A mobile liquid chiller needs a floor frame between its four swivel castors and its machines and panels. In mm from the centre line (x, right positive), front face (y) and floor (z), M10 castor stems enter at (±123, 85) and (±123, 570), seated at z 70 and sweeping a 53 radius, and the front pair's brake pedals sweep a 106 radius at up to z 37; M6 bolts from above hold the compressor at x -104 and 20, y 288 and 512, and the pump motor at x 59 and 171, y 423.5 and 513.5. M4 screws hold a valve bracket at x -137, y 270, 362 and 440, the bulkhead at (±80, 84), and at z 54 the sides (x ±186.6, y 160 and 490), rear panel (±165, 638.5) and front ledge (±50, 16); the load is 955 N, at worst on two diagonal castors, condensate drips near (98, 566) and (132, 304), and 2,000 are needed yearly.

The frame must lead 955 N to the castors and offer the sides, rear panel and ledge an upright face. One sheet of 2.5 mm S355, punched, bent and powder-coated, does both: a deck of 373.2 x 622.5 mm with skirts on all four sides, 34.5 mm high overall.

If one side skirt alone took half the load midway between its castors, 478 N x 485 mm / 4 = 58,000 N mm on 496 mm³ gives 117 MPa, a third of the yield.

The sheet also holds three and a half turns of M4, so the panel screws go into plainly tapped holes. Eight 8.7 mm holes take clinch nuts, which let the machines be bolted down from above. The skirts stand at least 61 mm from the stems, outside the castors' 53 mm sweep, and end at z 38, 1 mm above the brake pedals, which pass beneath them.

The bends have an inside radius of 3.75 mm, 1.5 times the thickness, and the skirts stop 6.25 mm short of the corners so that neighbouring bends do not meet. Two 10.5 mm holes let condensate out.

The model, in CadQuery:

```python
"""Base."""

from math import cos, radians, sin, sqrt
import cadquery as cq

SIDES = (-1, 1)
HALF = 190.5
HEM = 38
DEPTH = 640
SKIN, SHEET, BASE_T = 1.2, 1.5, 2.5
BASE_R = 1.5 * BASE_T  # inside the bends of the base, which is S355
DIMPLE = 2.7
FRAME = HALF - SKIN - DIMPLE
WALL_Y, REAR_Y = 72, DEPTH - SHEET  # bulkhead's front face, rear panel's inner face
BASE_Y = 16
SKIRT_Z = 54
CASTOR_H = 70
STEM = 10
DECK = CASTOR_H + BASE_T
CASTORS = [(s * 123, y) for y in (85, 570) for s in SIDES]
PIPE_X = -170
COMPRESSOR = (-42, 400)
COMPRESSOR_FEET = [(COMPRESSOR[0] + s * 62, COMPRESSOR[1] + t * 112) for s in SIDES for t in SIDES]
HOT_TEE_Y, COLD_TEE_Y = 200, 510
TEE_STOP, VALVE_STOP, LINK_L = 5, 13, 52
HOT_VALVE_Y = HOT_TEE_Y + TEE_STOP + LINK_L + VALVE_STOP
EXPANSION_Y = COLD_TEE_Y - TEE_STOP - LINK_L - VALVE_STOP
DRIER_Y = 362
BRACKET_X = PIPE_X + 17
SUPPLY_DEEP = 55
CHANNEL_R = 30
LAND = 35
PORT_Z = 25
MOTOR_FEET = [(s * 56, z) for s in SIDES for z in (-45, -135)]
PUMP = (115, REAR_Y - SUPPLY_DEEP - PORT_Z)
PUMP_IN, PUMP_OUT = ((PUMP[0] - s * CHANNEL_R * sin(radians(LAND)), PUMP[1] + PORT_Z) for s in SIDES)
TANK_OUT = (PUMP_IN[0], 322)
DECK_DRAINS = [(x, y - 18) for x, y in (PUMP_OUT, TANK_OUT)]
BASE_SEATS = (160, 490)
BULKHEAD_SCREWS = [(s * 80, WALL_Y + 12) for s in SIDES]
VALVE_BRACKET_SCREWS = [(BRACKET_X + 16, y) for y in (HOT_VALVE_Y, DRIER_Y, EXPANSION_Y)]
CLINCH = {4: (5.4, 7.9, 2), 6: (8.7, 11, 4)}  # self-clinching nuts: shank, body, height
BASE_NUTS = COMPRESSOR_FEET + [(PUMP[0] - x, PUMP[1] + z) for x, z in MOTOR_FEET]


def channel(width, length):
    """Sheet bent down along both sides of the deck, running along Y."""
    low = (True, True, False)
    outer = (
        cq.Workplane("XY")
        .box(width, length, DECK - HEM, centered=low)
        .edges("|Y and >Z")
        .fillet(BASE_R + BASE_T)
    )
    inner = (
        cq.Workplane("XY")
        .box(width - 2 * BASE_T, length, DECK - HEM - BASE_T, centered=low)
        .edges("|Y and >Z")
        .fillet(BASE_R)
    )
    return outer.cut(inner)


bend = BASE_R + BASE_T
across, along = 2 * FRAME, REAR_Y - BASE_Y
base = (
    channel(across, along - 2 * bend)
    .union(channel(along, across - 2 * bend).rotate((0, 0, 0), (0, 0, 1), 90))
    .translate((0, (BASE_Y + REAR_Y) / 2, HEM))
)

# holes in the deck
for points, d in (
    (CASTORS + DECK_DRAINS, STEM + 0.5),
    (BULKHEAD_SCREWS + VALVE_BRACKET_SCREWS, 4),
    (BASE_NUTS, CLINCH[6][0]),
):
    base = base.cut(
        cq.Workplane("XY", origin=(0, 0, CASTOR_H)).pushPoints(points).circle(d / 2).extrude(BASE_T)
    )

# screw holes in the front, rear and side flanges
front = (
    cq.Workplane("XZ", origin=(0, BASE_Y, SKIRT_Z))
    .pushPoints([(s * 50, 0) for s in SIDES])
    .circle(4 / 2)
    .extrude(-BASE_T)
)
rear = (
    cq.Workplane("XZ", origin=(0, REAR_Y, SKIRT_Z))
    .pushPoints([(s * 165, 0) for s in SIDES])
    .circle(4 / 2)
    .extrude(BASE_T)
)
sides = (
    cq.Workplane("YZ", origin=(0, 0, SKIRT_Z))
    .pushPoints([(y, 0) for y in BASE_SEATS])
    .circle(4 / 2)
    .extrude(FRAME, both=True)
)

result = base.cut(front).cut(rear).cut(sides)
```
